- Locks an air cylinder at one end of its stroke when the air fails; air on the driving side must free it below 1.5 bar.
- Datum: the underside of the plate that covers its seat; depths run inwards.
- Seat: 14 mm bore to 7 mm depth, then an 8 mm guide bore to at least 11 mm.
- Catch: its edge is at 15 mm, its floor at 17 mm. The pin must not touch the floor, and needs 2.5 mm of lift.
- Air enters under the wide part through a 3 mm hole, 4.6 mm off the axis; the plate side is vented.
- Spring: 4.5 mm outside, 12.5 mm long with the pin down, 14 N with it lifted.
- Side load at the catch: 1,300 N.
- 5 to 60 °C, greased. Two per valve, 800 a year.

The pin is also a small piston. Its 14 mm head has about 153 mm² for the air, so 14 N of spring yields at 0.9 bar, and seal friction brings that to an estimated 1.2 bar.

The head is 4.5 mm long, which leaves 2.5 mm of lift in the 7 mm bore. Its groove, 11.35 mm across, squeezes a 1.5 mm cord by 12%, enough to seal and still slide.

Overall length is 14.3 mm, so the tip stops 0.2 mm above the catch floor and 1.8 mm past the edge. A 5 mm pocket, 10 mm deep, guides the spring and leaves 4.3 mm of solid tip. The pocket reaches past the mouth of an 11 mm deep guide, so the load bends a tube there: 1,300 N × 4.9 mm over 43 mm³ is about 150 MPa, well within 17-4PH.

Turning in one chucking keeps head and nose in line. A 0.25 mm chamfer leads the tip into its guide.

CAD program (build123d, mm):

```python
"""Lock pin. z = 0 is the top of its head, 2.5 inwards of the plate when the pin is down; the tip points to -z."""

from build123d import *

PLAY = 0.04
CHAMFER = 0.5
RING_W = 2
LOCK_D, LOCK_NOSE_D, LOCK_HEAD_L, LOCK_LIFT, LOCK_GROOVE_D, LOCK_POCKET_D, LOCK_POCKET = 14, 8, 4.5, 2.5, 11.35, 5, 10
LOCK_H, LOCK_TIP = 17, 0.2  # plate and tip of the pin, above the floor of the catch
LOCK_L = LOCK_H - LOCK_TIP - LOCK_LIFT
HANGING = (Align.CENTER, Align.CENTER, Align.MAX)


def turned(*section):
    with BuildPart(mode=Mode.PRIVATE) as part:
        with BuildSketch(Plane.XZ):
            Polygon(*section, align=None)
        revolve(axis=Axis.Z)
    return part.part


def groove(d, z, width):
    add(turned((d / 2, z), (d, z), (d, z + width), (d / 2, z + width)), mode=Mode.SUBTRACT)


with BuildPart() as pin:
    Cylinder((LOCK_NOSE_D - PLAY) / 2, LOCK_L, align=HANGING)
    chamfer(pin.edges().sort_by(Axis.Z)[0], CHAMFER / 2)
    Cylinder((LOCK_D - PLAY) / 2, LOCK_HEAD_L, align=HANGING)
    groove(LOCK_GROOVE_D, -(LOCK_HEAD_L + RING_W) / 2, RING_W)
    Hole(LOCK_POCKET_D / 2, LOCK_POCKET)

result = pin.part
```
